Two flat aluminium plates, each 26 mm wide, form a drone's arm, and this piece holds them 22 mm apart. From its own centre, two M3 bolts clamp the stack at 8.5 mm to each side across the arm, and the lower plate has 2.2 mm locating holes 4.4 mm to each side along it. Three motor wires of 2.5 mm, side by side, run along the arm against the upper plate's underside and must pass. Rotor thrust of 76 N at the arm's end makes the plates try to slide past each other. The outermost piece stands 44 mm inboard of the rotors and 54 mm from the next one, and the plates' centres are 26 mm apart, so it takes 76 x (44 + 54 / 2) / 26 = 208 N. The aircraft takes eight, so 4,000 are needed a year.

At 4,000 a year a small mould pays, and PA6-GF30 bears bolt clamping better than plain nylon. The block is 12 x 25 x 22 mm, just inside the plates' width.

The sliding force acts across the full height: 208 N x 22 mm is 4.6 N m. The plates resist it by pressing on opposite ends, about 12 mm apart, with 380 N. That asks 190 N of each bolt, which an M3 can take; a block half as long would ask twice as much.

The middle is cored right through, leaving 2.5 mm end walls so that the plastic cools evenly. Outside and core have 1 degree of draft, and the bolt holes 0.5 degree from 3.4 mm at the bottom. A notch about 9 mm wide and 3.5 mm deep crosses the top for the wires, which need 7.7 x 2.5 mm; its sides lean 5 degrees so that the core shuts cleanly. Two tapered 2 mm pegs under the end walls hold the spacer in place while the upper plate and bolts go on.

The model, in CadQuery:

```python
"""Arm spacer."""

import math
import cadquery as cq

ARM_GAP = 22
SPACER_L, SPACER_W, SPACER_CORNER, SPACER_WALL = 12, 25, 3, 2.5
BOLT_S = 8.5  # bolts to each side of the arm's centre line
NOTCH_W, NOTCH_H = 9, 3.5  # way for three phase wires over a spacer
DRAFT, PIN_DRAFT, CORE_CORNER = 1, 0.5, 0.8
PEG_D = 2
PEG_H = 2
PEG_INSET = 1.6
M3_CLEAR = 3.4
LEAD_IN = 0.4


def drafted_block(length, width, corner):
    """A rounded block as high as the arm gap, of the given size at its top and drafted to its foot."""
    inset = ARM_GAP * math.tan(math.radians(DRAFT))
    foot = (
        cq.Sketch()
        .rect(length - 2 * inset, width - 2 * inset)
        .vertices()
        .fillet(corner - inset)
    )
    top = cq.Sketch().rect(length, width).vertices().fillet(corner)
    return (
        cq.Workplane("XY")
        .placeSketch(foot, top.moved(cq.Location(cq.Vector(0, 0, ARM_GAP))))
        .loft(ruled=True)
    )


def spacer_blank(length):
    """The drafted outside of the spacer, widest at its top, with its two pegs."""
    peg = cq.Solid.makeCone(
        PEG_D / 2 - LEAD_IN / 2, PEG_D / 2, PEG_H, cq.Vector(0, 0, -PEG_H)
    )
    peg_x = length / 2 - PEG_INSET
    pegs = cq.Workplane("XY").pushPoints([(-peg_x, 0), (peg_x, 0)]).eachpoint(peg)
    return drafted_block(length, SPACER_W, SPACER_CORNER).union(pegs)


CORED_HOLE_TOP = M3_CLEAR / 2 + ARM_GAP * math.tan(math.radians(PIN_DRAFT))


def wire_notch():
    """Across a spacer's top, seen along the arm."""
    top = (NOTCH_W + 0.6) / 2
    floor = top - NOTCH_H / math.tan(math.radians(85))
    return (
        cq.Workplane("YZ")
        .polyline(
            [
                (-top, ARM_GAP),
                (-floor, ARM_GAP - NOTCH_H),
                (floor, ARM_GAP - NOTCH_H),
                (top, ARM_GAP),
            ]
        )
        .close()
        .extrude(SPACER_L, both=True)
        .edges("|X")
        .edges("<Z")
        .fillet(CORE_CORNER)
    )


bolt_holes = (
    cq.Workplane("XY")
    .pushPoints([(0, BOLT_S), (0, -BOLT_S)])
    .eachpoint(cq.Solid.makeCone(M3_CLEAR / 2, CORED_HOLE_TOP, ARM_GAP))
)

result = (
    spacer_blank(SPACER_L)
    # cored out between the bolts
    .cut(drafted_block(SPACER_L - 2 * SPACER_WALL, NOTCH_W - 1.5, 1.5))
    .cut(bolt_holes)
    .cut(wire_notch())
)
```
